- Job: one of two feet under a 46.5 kg television. It carries the cabinet and spreads the load on the table.
- Datum: x outward from the set's centre plane, y rearward from its front, z up from the table.
- Cabinet underside above the foot: level across the set from x = 254 to 303. Its height is 44.0 mm at y = 97 and falls rearward by 1 in 56, as far as y = 165.
- Inboard, the cabinet slopes down from there to z = 1 at x = 171. Keep clear of it.
- Two 4.6 mm holes come down through the cabinet at x = 263, y = 112 and 148, through 7 mm of plastic.
- Load: 228 N, or 456 N when the set is put down on one side first.
- To keep the set from tipping forward, the foot must touch the table at y = 95 or nearer the front.
- Indoors, on furniture. 200,000 a year.

The cabinet offers only a narrow level strip, while the table wants a broad base. So the foot is a hollow, leaning block: 21 x 128 mm at the top, 90 x 155 mm at the root, on a 100 x 165 mm sole. Its inner side follows the cabinet's slope without touching it.

The sole starts at y = 90, inside the tipping limit. It is relieved by 1.5 mm underneath and stands on a 3.5 mm rim. That rim has about 1,720 mm² of contact, so even 456 N presses the table with only 0.27 MPa.

Flame-retardant ABS, injection moulded and parted at the sole. The core enters from below and leaves a 2.5 mm top. The top is tilted to match the cabinet's fall.

Two 8.4 mm bosses hang inside under the holes. A 4 x 20 tapping screw passes the 7 mm above and has 13 mm left to bite, in a pilot hole 14 mm deep.

The part in FreeCAD (millimetres):

```python
"""Left foot. It is drawn with x outward, as in the brief, and mirrored at the end: the finished part lies at negative x."""

import FreeCAD as App
import Part
from FreeCAD import Vector
from math import radians, sqrt, tan

WIDTH = 683
HEIGHT = 595
FACE_R = 2000  # front and screen are bowed in plan
WALL = 3.5
THIN = 2.5
DRAFT = 0.7
PILOT = 0.8
BOSS = 2.1
CABINET_DEPTH, BEVEL_DEPTH = 165, 24
BORDER = [(168, 3.3, 40), (244, 45, 25), (337, 45, 34), (337, 587, 34)]
SEAM = [(171, 1, 40), (248, 42.8, 25), (WIDTH / 2, 42.8, 35), (WIDTH / 2, HEIGHT, 35)]
SOLE, SOLE_T, SOLE_RIM = (180, 280, 90, 255), 5, 5  # x from, x to, y from, y to
FOOT_X, FOOT_TOP_W, FOOT_TOP_Y = 263, 21, (97, 225)
FOOT_SCREW_Y = (112, 148)


def slope(angle):
    return tan(radians(angle))


def sag(x):
    """How far the bowed front falls back at x."""
    return FACE_R - sqrt(FACE_R**2 - x**2)


def level(z):
    return App.Placement(Vector(0, 0, z), App.Rotation())


def oblong(plane, u0, u1, v0, v1, r, inset=0):
    """A rounded rectangular outline on plane."""
    corners = [(u1 - r, v1 - r, 0), (u0 + r, v1 - r, 90), (u0 + r, v0 + r, 180), (u1 - r, v0 + r, 270)]
    arcs = [Part.makeCircle(r - inset, Vector(u, v, 0), Vector(0, 0, 1), a, a + 90) for u, v, a in corners]
    edges = []
    for arc, following in zip(arcs, arcs[1:] + arcs[:1]):
        start = arc.valueAt(arc.LastParameter)
        end = following.valueAt(following.FirstParameter)
        edges += [arc, Part.makeLine(start, end)]
    wire = Part.Wire(edges)
    wire.Placement = plane
    return wire


def skin(*outlines):
    """A ruled solid through flat outlines."""
    return Part.makeLoft(list(outlines), True, True)


def drafted(size, r, inset, length, draft):
    """A rounded block on the ground, narrowing upwards, with flat sides and conical corners."""
    u0, u1, v0, v1 = size
    low = r - inset
    high = low - length * slope(draft)
    # corner centres
    a0, a1, b0, b1 = u0 + r, u1 - r, v0 + r, v1 - r

    across = [(a0 - low, 0), (a1 + low, 0), (a1 + high, length), (a0 - high, length), (a0 - low, 0)]
    along = [(b0 - low, 0), (b1 + low, 0), (b1 + high, length), (b0 - high, length), (b0 - low, 0)]
    block = Part.Face(Part.makePolygon([Vector(x, b0, z) for x, z in across])).extrude(Vector(0, b1 - b0, 0))
    parts = [Part.Face(Part.makePolygon([Vector(a0, y, z) for y, z in along])).extrude(Vector(a1 - a0, 0, 0))]
    for x, y, angle in ((a1, b1, 0), (a0, b1, 90), (a0, b0, 180), (a1, b0, 270)):
        corner = Part.makeCone(low, high, length, Vector(x, y, 0), Vector(0, 0, 1), 90)
        parts.append(corner.rotated(Vector(x, y, 0), Vector(0, 0, 1), angle))
    return block.multiFuse(parts).removeSplitter().Solids[0]


def pin(place, d, length, draft=DRAFT):
    """A round post or hole: d across at place, narrowing downwards."""
    return Part.makeCone(d / 2, d / 2 - length * slope(draft), length, Vector(*place), Vector(0, 0, -1))


def floor_z(y):
    """Underside of the cabinet over a foot."""
    start = BEVEL_DEPTH + sag(FOOT_X)
    return BORDER[2][1] + (SEAM[2][1] - BORDER[2][1]) * (y - start) / (CABINET_DEPTH - start)


FOOT_FIXES = [(FOOT_X, y, floor_z(y)) for y in FOOT_SCREW_Y]

top = App.Placement(
    Vector(0, CABINET_DEPTH, floor_z(CABINET_DEPTH)),
    App.Rotation(Vector(0, 0, 1), Vector(0, floor_z(0) - floor_z(1), 1)),
)
top_inside = top * level(-THIN)
crown = (FOOT_X - FOOT_TOP_W / 2, FOOT_X + FOOT_TOP_W / 2, *(y - CABINET_DEPTH for y in FOOT_TOP_Y), 7)
x0, x1, y0, y1 = SOLE
root = (x0 + SOLE_RIM, x1 - SOLE_RIM, y0 + SOLE_RIM, y1 - SOLE_RIM, 12)
sole_top = level(SOLE_T)
sole_inside = level(SOLE_T - WALL)

foot = drafted(SOLE, 16, 0, SOLE_T, 1)
foot = foot.makeFillet(2, [e for e in foot.Edges if e.BoundBox.ZMin > SOLE_T - 0.1])
foot = foot.fuse(skin(oblong(sole_top, *root), oblong(top, *crown)))
foot = foot.cut(drafted(SOLE, 16, WALL, SOLE_T - WALL, 1))
foot = foot.cut(skin(oblong(sole_inside, *root, THIN), oblong(top_inside, *crown, THIN)))
for x, y, z in FOOT_FIXES:
    foot = foot.fuse(pin((x, y, z - 1), 4 * BOSS, 15))
for x, y, z in FOOT_FIXES:
    foot = foot.cut(pin((x, y, z + 1), 4 * PILOT, 15, 0.5))

result = foot.mirror(Vector(0, 0, 0), Vector(1, 0, 0))
Part.show(result)
```
